Between a 48 mm square block above and a pyramid adapter below, this hub carries a 100 kg wearer's weight past a gearbox that may carry none: 1,230 N and a bending moment of 123 N m, clamped by four M6 bolts on a 36 mm square. Around it runs a plastic ring gear of 62 mm bore, in a room from 2.5 to 9.5 mm below the hub's top face, inside a nylon housing 13.8 mm high with a 48.6 mm square opening and two 3.02 mm holes, 27.5 mm in front of the centre and 27.5 mm behind it. A slot in the housing's underside, 4 mm wide and 7 mm off the centre line toward the leg's inner side, takes the sweat on from the hub to 30 mm behind the centre, where it drops past the adapter's 50 mm plate. Two locating sleeves of 7.96 mm reach 5 mm down round opposite bolts, sweat drips from above within 12.5 mm of the centre and must leave at the rear, and 12 hubs are needed a year.

Weight and bending must pass through metal, so the hub is 14 mm high, 0.2 more than the housing, which then hangs free of the clamping. It is milled from 7075 and left bare; how it stands up to sweat is to be tested. Its face takes 1,230 / 1,370 = 0.9 MPa of plain weight; the bending adds 123,000 / (2 x 36) = 1,710 N at each bolt of a pair.

The body is a 48 mm square with 8 mm corners, the block's own outline. In the gear room it widens to a disc of 61.75 mm, the ring's bearing, with 0.25 mm of play for grease and frost. The disc also has room for two pressed dowels at 27.5 mm, which line up both halves of the housing.

Two bolt holes are 6.6 mm and the two round the sleeves 8.1. A central bore of 30 mm catches all the drips, and a channel 4 mm wide and 2.5 deep in the lower face leads them out at the rear.

The part in CadQuery (millimetres):

```python
"""Gear hub. z = 0 lies 19 mm above its top face; x points forward, -y to the leg's inner side."""

import cadquery as cq

SIDES = (-1, 1)
PIN_PRESS = 2.98
BOLT_SQUARE = 36
BOLT_HOLE = 6.6
BOLTS = [(i * BOLT_SQUARE / 2, j * BOLT_SQUARE / 2) for i in SIDES for j in SIDES]
GUIDES = (BOLTS[0], BOLTS[3])  # sleeves round two of the bolts, held in the block above, line up the hub with it
GUIDE_IN_HUB = 8.1
BLOCK_W, BLOCK_R, BLOCK_END = 48, 8, -19
DRAIN_Y = -7
DRAIN_W = 4
DRAIN_H = 2.5
DRAIN_END = -30
GEAR_ROOM = (-28.5, -21.5)
HUB_END = -33
HUB_D = 62
HUB_PLAY = 0.25
HUB_BORE = 30
DOWELS = [(side * 27.5, 0) for side in SIDES]  # pressed into the hub; they hold the housing's two halves in line


def hub_key():
    return (
        cq.Workplane("XY", origin=(0, 0, HUB_END))
        .rect(BLOCK_W, BLOCK_W)
        .extrude(BLOCK_END - HUB_END)
        .edges("|Z")
        .fillet(BLOCK_R)
    )


def drain():
    """The channel from the hub's bore, over the pyramid's plate and out behind it."""
    return (
        cq.Workplane("XY")
        .box(-DRAIN_END, DRAIN_W, DRAIN_H, centered=False)
        .translate((DRAIN_END, DRAIN_Y - DRAIN_W / 2, HUB_END))
    )


disc = (
    cq.Workplane("XY", origin=(0, 0, GEAR_ROOM[0]))
    .circle((HUB_D - HUB_PLAY) / 2)
    .extrude(GEAR_ROOM[1] - GEAR_ROOM[0])
)

hub = (
    hub_key()
    .union(disc)
    .faces(">Z")
    .workplane(origin=(0, 0, BLOCK_END))
    .hole(HUB_BORE)
    .pushPoints(GUIDES)
    .hole(GUIDE_IN_HUB)
    .pushPoints([at for at in BOLTS if at not in GUIDES])
    .hole(BOLT_HOLE)
    .pushPoints(DOWELS)
    .hole(PIN_PRESS)
    .cut(drain())
)

result = hub
```
